This is the structure of a robot's forearm, which rolls on a reducer behind and carries a bending wrist in front, under 90 N at a tool face 267 mm ahead of the roll reducer's output face. That face, taken as zero, has a 54 mm spigot, twelve M3 threads on a 40 mm circle, a 3 mm dowel hole and a central cable way; round it the reducer's 64 mm housing ends 3 mm behind the face, and a 96 mm face seal in the elbow bears on the forearm 8 mm behind it; the bend axis crosses the roll axis at 178 mm, with a 74 mm reducer, eight M3 screws on a 64 mm circle, seated 44 mm to one side, and a 65 × 7 mm bearing starting 48 mm to the other. The wrist between them is 73 mm wide and sweeps a 77 mm radius, a motor 40 mm square and 95 mm long lies parallel to the bend axis at 61 mm and drives the reducer by an outboard belt, six lines pass through, water jets must stay out, and 300 are built a year.

A hollow fork with a motor inside it suits sand casting. I use A356, with one core for both body and fork, then machine both sides and both ends.

- The legs stand 76 mm apart, which gives the wrist 1.5 mm a side. The wall between them lies 86 mm behind the bend axis, clear of the 77 mm sweep.
- Over the legs it is 124 mm wide and 90 mm high. That leaves about 7 mm of metal round the 74 mm reducer seat.
- The roll end is a 10 mm wall. The load bends it with 90 × 0.267 = 24 N·m, which pulls the worst M3 screw with only 200 N.
- A 50 mm hole in the wall between the legs lets a driver reach those screws on their 40 mm circle. A rubber plug then closes it against water.
- Both sides are open for belt and cables. Their flat rims each have five M2.5 threads for a gasketed cover.
- A machined deck carries the motor's sliding plate, with a pocket beside it for a tensioner.

The model, in CadQuery:

```python
"""Forearm. X lies along the roll axis (J4) and points backward: the roll reducer's output face is at x = -80, and the bend axis (J5) crosses at x = -258, along Y. The bend reducer is on the -Y side."""

import math
import cadquery as cq

FOREARM = 258  # from the origin to the bend axis, along the roll axis
WALL = 5
DRAFT = 1
STOCK = 2
LEAD_IN = 0.5
FORK_REAR, FORK_R, FORK_IN, FORK_OUT, CROTCH = -72, 44, 38, 62, -172
FORK_NECK_R = 52
DOWEL_D, DOWEL_HELD = 3, 6.5
UNIT_BODY, UNIT_OUT_Z, UNIT_OUT_D, UNIT_OUT_BOLTS = 64, 20, 54, 40  # J4
UNIT_SCREWS, UNIT_PIN = 12, 15
BEND_OD = 74
BEND_BOLTS = 64
BEND_OUT_D = 54
BELT_TEETH, PULLEY_TEETH = 102, 24  # HTD 3M belts
BELT_PITCH = 3
SLIDE_BOLTS = 53
ZERO_PIN = 6
ZERO_4 = 54
ZERO_5 = (46, 140)
LINK_TAP = 7
ROLL_SEAT = -60
ROLL_WALL = -90
BEND_SEAT = -44
BEND_DECK = -52
RING_OD = 65
RING_W = 7
RING_Y = 48
RING_SEAL = (63, 6)
BOARD_BOLTS = 42
PITCH = {2.5: 0.45, 3: 0.5, 4: 0.7}
CLEAR = {3: 3.4}
PRESS = 0.02  # a fine-bored seat (N6) is this much under its ball bearing, which a shoulder and a circlip hold both ways
PIN_PRESS = 0.03


def across(y, way=-1):
    """The plane at y that looks along way * Y; its x is X."""
    return cq.Plane(origin=(0, y, 0), xDir=(1, 0, 0), normal=(0, way, 0))


def end_on(x, way=1):
    """The plane at x that looks along way * X; its y is Z."""
    return cq.Plane(origin=(x, 0, 0), xDir=(0, way, 0), normal=(way, 0, 0))


def polar(r, angle):
    return r * math.cos(math.radians(angle)), r * math.sin(math.radians(angle))


def ring(d, count, start=0, centre=(0, 0)):
    """Points on a bolt circle."""
    return [(centre[0] + x, centre[1] + y) for x, y in (polar(d / 2, start + 360 * k / count) for k in range(count))]


def corners(w, h, centre=(0, 0)):
    return [(centre[0] + i * w / 2, centre[1] + j * h / 2) for i, j in ((-1, -1), (1, -1), (1, 1), (-1, 1))]


def seen_from_behind(spots):
    """Points in X and Z, for a plane that looks along +Y."""
    return [(x, -z) for x, z in spots]


def rod(plane, r, height, spots=((0, 0),)):
    """Cylinders raised from a plane; a negative height goes behind it."""
    return cq.Workplane(plane).pushPoints(list(spots)).circle(r).extrude(height)


def block(x0, x1, y0, y1, z0, z1):
    return cq.Workplane("XY").box(x1 - x0, y1 - y0, z1 - z0, centered=False).translate((x0, y0, z0))


def oblong(w, h, r, x, y0, y1):
    """A block with rounded corners, w along X and h along Z, from y0 to y1."""
    return block(x - w / 2, x + w / 2, y0, y1, -h / 2, h / 2).edges("|Y").fillet(r)


def drilled(plane, spots, d, depth):
    return rod(plane, d / 2, -depth, spots)


def tapped(plane, spots, d, depth, blind=True):
    hole = drilled(plane, spots, d, depth)
    if blind:
        hole = hole.union(drilled(plane, spots, d - PITCH[d], depth + 2.5 * PITCH[d]))
    return hole


def pinned(plane, spots):
    """Holes that dowels are pressed into."""
    d = DOWEL_D - PIN_PRESS
    return drilled(plane, spots, d, DOWEL_HELD).union(drilled(plane, spots, d - 0.2, DOWEL_HELD + 1))


def seat(plane, d, depth, centre=(0, 0)):
    """An H7 bore with a lead-in."""
    mouth = cq.Solid.makeCone(d / 2 + LEAD_IN, d / 2, LEAD_IN, plane.toWorldCoords(centre), plane.zDir * -1)
    return drilled(plane, [centre], d, depth).union(cq.Workplane(obj=mouth))


def recess(plane, d, depth, spots=((0, 0),)):
    return rod(plane, d / 2, -depth, spots)


def fork_side(plane, inset, rear):
    """The outline of the fork, seen along the bend axis."""
    r, corner = FORK_R + 1 - inset, 12 - inset
    return (
        cq.Workplane(plane)
        .moveTo(-FOREARM, r)
        .threePointArc((-FOREARM - r, 0), (-FOREARM, -r))
        .lineTo(rear - 12, -r)
        .tangentArcPoint((corner, corner))
        .lineTo(rear - inset, r - corner)
        .tangentArcPoint((-corner, corner))
        .close()
    )


def forearm_skin():
    neck = (
        cq.Sketch()
        .polygon([
            (-135, 0), (-135, FORK_R - 4), (-96, FORK_NECK_R),
            (FORK_REAR + STOCK, FORK_NECK_R), (FORK_REAR + STOCK + 2, 0), (-135, 0),
        ])
        .vertices(cq.selectors.NearestToPointSelector((-96, FORK_NECK_R, 0)))
        .fillet(40)
        .reset()
    )
    return (
        fork_side(across(0), 0, FORK_REAR + STOCK + 1)
        .extrude(FORK_OUT + STOCK, taper=DRAFT)
        .mirror("XZ", union=True)
        .union(cq.Workplane("XY").placeSketch(neck).revolve(360, (0, 0, 0), (1, 0, 0)))
        # where the neck meets the top and bottom of the fork
        .edges()
        .filter(lambda e: -130 < e.Center().x < FORK_REAR and 5 < abs(e.Center().y) < 40)
        .fillet(20)
    )


ROLL_FACE = ROLL_SEAT - UNIT_OUT_Z
BEND_MOTOR_X = (BELT_TEETH - PULLEY_TEETH) * BELT_PITCH / 2 - FOREARM  # the belt is taut
FORE_BOARD_X, FORE_BOARD_Y, PLUG_D = -192, 50, 50
TENSION_X, TENSION_Y, TENSION_BOLTS = BEND_MOTOR_X - 31, BEND_DECK + 3, 20
BEND_AXIS = (-FOREARM, 0)
SIDE_SCREWS = [(-FOREARM - 40, 0), *corners(98, 72, (-137, 0))]
SIDE_THREAD = 2.5
ROLL_CLIP, BEND_CLIP, FORE_PLUG, FORE_EARTH = (-134, 31), (-224, 21), (-187, 24.5), (-204, -29)
BEND_CLIP_Y = 60.5
FORE_SEATS = seen_from_behind([*ring(BOARD_BOLTS, 2, 0, (FORE_BOARD_X, 0)), FORE_PLUG, ROLL_CLIP])
CLIP_SEAT = seen_from_behind([BEND_CLIP])
EARTH_SEAT = seen_from_behind([FORE_EARTH])
FOREARM_HOLES = {
    "J4 body room": recess(end_on(FORK_REAR), UNIT_BODY + 2, 5.5),
    "J4 output seat": seat(end_on(FORK_REAR - 5.5), UNIT_OUT_D, FORK_REAR - 5.5 - ROLL_FACE),
    "sleeve bore": drilled(end_on(ROLL_FACE), [(0, 0)], 18, 12),
    "J4 output screws": drilled(end_on(ROLL_FACE), ring(UNIT_OUT_BOLTS, UNIT_SCREWS), CLEAR[3], 12),
    "J4 output dowel": pinned(end_on(ROLL_FACE), ring(UNIT_OUT_BOLTS, 1, 180 - UNIT_PIN)),
    "J4 zero": recess(end_on(FORK_REAR), ZERO_PIN, 5, [(0, ZERO_4)]),
    "plug hole": recess(end_on(CROTCH - 1, -1), PLUG_D, WALL + 2),
    "sleeve screws": tapped(end_on(ROLL_FACE), ring(25, 2, 90), 3, 11, False),
    "J4 spot face": recess(end_on(ROLL_WALL - STOCK, -1), 47, STOCK),
    "J5 seat": seat(across(-FORK_OUT), BEND_OD, FORK_OUT + BEND_SEAT, BEND_AXIS),
    "J5 output way": recess(across(BEND_SEAT), BEND_OUT_D + 2, 7, [BEND_AXIS]),
    "J5 screws": tapped(across(BEND_SEAT), ring(BEND_BOLTS, 8, 22.5, BEND_AXIS), 3, 6, False),
    "motor plate screws": tapped(across(BEND_DECK), ring(SLIDE_BOLTS, 2, 90, (BEND_MOTOR_X, 0)), 4, 8, False),
    "tension block screws": tapped(across(TENSION_Y), ring(TENSION_BOLTS, 2, 90, (TENSION_X, 0)), 3, 7),
    "belt cover screws": tapped(across(-FORK_OUT), SIDE_SCREWS, SIDE_THREAD, 5.5),
    "bearing seat": seat(across(RING_Y + RING_W + 2, 1), RING_OD - PRESS, RING_W + 2, BEND_AXIS),
    "J5 seal seat": recess(across(RING_Y, 1), RING_SEAL[0], RING_Y - FORK_IN + 1, [BEND_AXIS]),
    "J5 zero": recess(across(FORK_OUT, 1), ZERO_PIN, FORK_OUT - FORK_IN + 0.5, ring(2 * ZERO_5[0], 1, -ZERO_5[1], BEND_AXIS)),
    "board, plug and clip seats": recess(across(FORE_BOARD_Y + STOCK, 1), 8, STOCK, FORE_SEATS),
    "front clip seat": recess(across(BEND_CLIP_Y + STOCK, 1), 8, STOCK, CLIP_SEAT),
    "earth face": recess(across(FORE_BOARD_Y + STOCK, 1), 12, STOCK, EARTH_SEAT),
    "earth screw": tapped(across(FORE_BOARD_Y, 1), EARTH_SEAT, 4, LINK_TAP),
    "board, plug and clip screws": tapped(across(FORE_BOARD_Y, 1), FORE_SEATS, 3, 7.5),
    "front clip screw": tapped(across(BEND_CLIP_Y, 1), CLIP_SEAT, 3, 7.5),
    "cable cover screws": tapped(across(FORK_OUT, 1), SIDE_SCREWS, SIDE_THREAD, 5.5),
}


def fork_opening():
    """The openings in both sides, with a lobe of wall left round each screw."""
    return (
        fork_side(across(FORK_IN + WALL, 1), WALL + 1, FORK_REAR - 7)
        .extrude(FORK_OUT + 10 - FORK_IN - WALL)
        .cut(rod(across(0, 1), 4.5, FORK_OUT + 20, SIDE_SCREWS))
        .mirror("XZ", union=True)
    )


def fork_gap(reach=70):
    """The room between the two legs."""
    return block(CROTCH - 200, CROTCH, -FORK_IN, FORK_IN, -reach, reach).edges("|Z").fillet(8)


def forearm_room():
    rear = FORK_REAR - 7
    return (
        fork_opening()
        .cut(rod(across(0), 42, FORK_OUT - 4, [BEND_AXIS]))
        .cut(rod(across(0, 1), 40, RING_Y + RING_W + 2, [BEND_AXIS]))
        .cut(block(TENSION_X - 9, 0, BEND_DECK - STOCK, 0, -50, 50))
        .union(oblong(rear - CROTCH - WALL, 76, 6, (rear + CROTCH + WALL) / 2, -44, 46))
        .cut(rod(end_on(ROLL_WALL - STOCK), 39, STOCK - ROLL_WALL))  # the boss of the J4 output
        .cut(rod(across(FORK_IN + 1, 1), 3.5, FORE_BOARD_Y + STOCK - FORK_IN - 1, FORE_SEATS))
        .cut(block(ROLL_CLIP[0] - 3, ROLL_CLIP[0] + 3, FORK_IN + 1, FORE_BOARD_Y - 2, ROLL_CLIP[1], 50))
        .cut(rod(across(FORK_IN, 1), 3.5, BEND_CLIP_Y + STOCK - FORK_IN, CLIP_SEAT))
        .cut(rod(across(FORK_IN, 1), 5, FORE_BOARD_Y + STOCK - FORK_IN, EARTH_SEAT))
        .union(oblong(51, 44, 4, BEND_MOTOR_X + 2, -60, -40))
        .union(rod(across(-30), 26, 16, [BEND_AXIS]))
        .union(rod(across(-46), 35, 20, [BEND_AXIS]))
        .union(rod(across(30, 1), 29.5, 30, [BEND_AXIS]))
        .union(rod(end_on(CROTCH - 5), PLUG_D / 2 - STOCK, 15))
    )


TENSION_POCKET, MOTOR_POCKET = (19, 31, 4, TENSION_X - 3.5), (52, 68, 7, BEND_MOTOR_X)

forearm = (
    forearm_skin()
    .intersect(block(-400, FORK_REAR, -FORK_OUT, FORK_OUT, -100, 100))
    .cut(fork_gap())
    .cut(forearm_room())
    .cut(oblong(*TENSION_POCKET, TENSION_Y - 8, TENSION_Y))
    .cut(oblong(*MOTOR_POCKET, BEND_DECK - 4, BEND_DECK))
)
for holes in FOREARM_HOLES.values():
    forearm = forearm.cut(holes)

result = forearm
```
